- Stops tools and feet from sliding off a floating work deck.
- The deck is 4 mm structural steel, painted after welding. Each free edge is 1,988 mm long and meets the next at 45°.
- From that edge inward: a guard rail of 26.9 mm tube stands with its centre at 50 mm, its legs 874 mm either side of the middle.
- Rain and spilt pond water must run off at the corners.
- Load: a boot or a dropped spanner, no standing weight.
- 21 a year.

A low upright strip is enough here, and it should join the deck without bolts. I cut it from the deck's own 4 mm S355, so it nests on the same sheets, welds without a change of material and takes the same paint.

It is 100 mm high, enough to stop a boot or a rolling tool. At 1,958 mm long it ends 15 mm short of each corner of the deck's edge. The ends of two neighbouring plates then stand about 17 mm apart round the corner, and water leaves through those gaps. Ending 40 mm short would leave about 63 mm, and a spanner could slide through end first. Where the row of plates ends, at the landing under the hatch, the next plate is the landing's side toe plate. It stops 40 mm short of the corner, which leaves about 59 mm, so I ask its designer to run it 10 mm past the corner instead. That leaves about 21 mm, which drains and still passes the stop station's 7 mm cable. Centred 12 mm in from the edge, its inner face clears the guard rail's tube by about 22 mm, room for a paint brush.

The two top corners are rounded to 20 mm, because people kneel and crawl beside them. The lower edge stays straight for the weld. Flat laser cutting gives the whole shape, with no folds.

The part in CadQuery (millimetres):

```python
"""Toe plate, drawn lying flat: y is its height above the deck, and the origin is at the middle of its lower edge, on one face."""

import math
import cadquery as cq


def tan(degrees):
    return math.tan(math.radians(degrees))


BEAMS = 8
HALF_SECTOR = 180 / BEAMS
DECK_T = 4
DECK_OUT_R = 2400
TOE_H = 100
SCUPPER = 15  # short of each corner: water passes between two plates, a spanner doesn't
DECK_EDGE = 2 * DECK_OUT_R * tan(HALF_SECTOR)
edge = DECK_EDGE

plate = (
    cq.Workplane("XY")
    .box(round(edge) - 2 * SCUPPER, TOE_H, DECK_T, centered=(True, False, False))
    .edges("|Z and >Y")
    .fillet(20)
)

result = plate
```
